Sensor cable for the forks of a lift truck: its fixed end needs a holder on the mast's head plate. 200 a year.

Let x be the distance out from the head plate's face, y across, to the left as you face the plate, and z up. The cable must rise plumb at x = 35, y = 0. It is gripped by a cable gland with an M12 x 1.5 thread 8 mm long, whose body stands 22 mm above its seat and whose hexagon is 15 mm across flats. A spring elsewhere keeps 15 to 45 N on the cable, pulling up.

Two cross ties of the moving mast pass through this spot. The lower one rises to z = 0 at most, and the upper one comes down to z = 140, so stay between them with the gland fitted. A welded gusset stands beside you with its face at y = -14. Plate and surroundings are painted steel, indoors.

With only 45 N to hold, this is a small tab: 8 mm S235, laser-cut, tapped in a jig and welded to the head plate by its edge. The pull bends it by 45 x 35 = 1,600 N mm, about 6 MPa at the 24 mm wide root. The thickness comes from the gland, whose 8 mm thread it takes in full without a nut.

Its underside sits at z = 95. The gland then ends at z = 125, 15 mm below the upper tie, and the lower tie stops 95 mm short of the tab.

The outer end is 24 mm wide round the thread, enough for the gland's hexagon, with 8 mm corners. Toward the head plate the outline slants away from the gusset, so the root runs from y = -3 to 21. That opens 11 mm beside the gusset at the plate's face, where both need a weld.

The part in FreeCAD (millimetres):

```python
"""Lead anchor."""

import FreeCAD as App
import Part
from FreeCAD import Vector


MAST_WALL_X = 133
RAM_X = 50
CHAIN_R = 48
LEAD_Y = 106
LEAD_ANCHOR = (RAM_X + CHAIN_R, LEAD_Y, 1545)
LEAD_ANCHOR_T = 8


def make_lead_anchor():
    """Holds the fork sensors' lead, in a gland M12 x 1.5, plumb under its sheave and clear of the mast's ties.
    The origin is on the thread's axis at the underside, the brief's x = 35, y = 0, z = 95; here x runs toward the head plate."""
    back = MAST_WALL_X - LEAD_ANCHOR[0]
    points = [(-12, -12), (8, -12), (back, -3), (back, 21), (-12, 12)]
    outline = Part.makePolygon([Vector(x, y, 0) for x, y in points + points[:1]])
    part = Part.Face(outline).extrude(Vector(0, 0, LEAD_ANCHOR_T))
    # the upright edges, except the two at the back
    corners = [e for e in part.Edges
               if e.BoundBox.ZLength > LEAD_ANCHOR_T / 2 and e.CenterOfMass.x < back - 1]
    part = part.makeFillet(8, corners)
    return part.cut(Part.makeCylinder(12 / 2, LEAD_ANCHOR_T))


result = make_lead_anchor()
Part.show(result)
```
